From a dry gear room up into chlorinated pool water, this part carries up to 0.3 N m to a propeller at 800 rpm. Heights from the lower bearing's underside: two 5 x 11 x 5 mm ball bearings fill 0 to 10 mm, two lip seals for a 6 mm track fill 10.5 to 18.5 mm, a nylon gear that drives this part lies from -7 to -0.2 mm, and a clutch stack that is clamped with 80 N stands from 20.3 to 29.3 mm and must turn with it. The propeller's thrust presses it down onto the bearings; nothing may reach below -9.4 mm or above 31.9 mm, and the seals are pushed on from the top. Yearly need: 30,000.

The seals want a smooth 6 mm track that doesn't rust, while the bearings want 5 mm. I turn the part from stainless 316 and grind journal and track together, so they run true to each other.

The step from 5 to 6 mm sits on top of the upper bearing and passes the propeller's thrust into it. Above the track a cone leads back to 5 mm, so the seal lips slide on without being cut.

The gear drives the shaft, and the shaft the clutch, by two flats, 4 mm apart. They need no key, and both pairs are milled in line. The upper flats end at 20.3 mm, and the ledge left there carries the clutch. Counting only a 4 mm core, 0.3 N m gives 16 × 300 / (π × 4³) = 24 MPa.

Two grooves take E-clips, one under the gear and one over the clutch. The upper groove's 3.2 mm core carries the 80 N at 10 MPa.

The part in CadQuery (millimetres):

```python
"""Propeller shaft, upright along Z; the lower bearing's underside, from which the brief counts heights, lies at z = 17.2."""

import cadquery as cq

GEAR_Z = 10.2
GEAR_HUB_L = 6.8
BEARING_Z = 17.2
BEARING_W = 5
SHAFT_D = 5
SHAFT_TRACK_D = 6
SHAFT_FLAT = 2
SHAFT_CHAMFER = 0.3
SHAFT_FOOT, SHAFT_CONE, SHAFT_TOP = 8.6, (35.7, 37.1), 48.4
GROOVE_D, GROOVE_W, TOP_GROOVE_D, TOP_GROOVE_W = 4, 0.75, 3.2, 0.65  # DIN 6799
CLUTCH_Z = 37.5
DISC_T = 1
WEB_T = 2.5
CLUTCH_SPRING = (10.2, 13.8, 3.2)
CAP_T = 1.3


def turned(profile):
    """A round body about Z from its (radius, height) profile."""
    return cq.Workplane("XZ").polyline(profile).close().revolve(360, (0, 0), (0, 1))


SPRING_SEAT = CLUTCH_Z + 2 * DISC_T + WEB_T
CAP_TOP = SPRING_SEAT + CLUTCH_SPRING[2] + CAP_T
SHAFT_COLLAR, SHAFT_GROOVE, TOP_GROOVE = BEARING_Z + 2 * BEARING_W, GEAR_Z - 0.05, CAP_TOP + TOP_GROOVE_W - 0.05  # of each groove, its upper wall
SHAFT_FLATS = [(SHAFT_FOOT, GEAR_Z + GEAR_HUB_L + 0.1), (CLUTCH_Z, SHAFT_TOP)]

r, track = SHAFT_D / 2, SHAFT_TRACK_D / 2
lower, upper = ([(r, z - w), (d / 2, z - w), (d / 2, z), (r, z)] for d, w, z in ((GROOVE_D, GROOVE_W, SHAFT_GROOVE), (TOP_GROOVE_D, TOP_GROOVE_W, TOP_GROOVE)))
part = turned([(0, SHAFT_FOOT), (r - SHAFT_CHAMFER, SHAFT_FOOT), (r, SHAFT_FOOT + SHAFT_CHAMFER), *lower, (r, SHAFT_COLLAR), (track, SHAFT_COLLAR), (track, SHAFT_CONE[0]), (r, SHAFT_CONE[1]),
               *upper, (r, SHAFT_TOP - SHAFT_CHAMFER), (r - SHAFT_CHAMFER, SHAFT_TOP), (0, SHAFT_TOP)])
for start, end in SHAFT_FLATS:
    part = part.cut(
        cq.Workplane("XY")
        .workplane(offset=start)
        .rarray(1, 2 * SHAFT_FLAT + 1, 1, 2)
        .rect(SHAFT_D, 1)
        .extrude(end - start)
    )

result = part
```
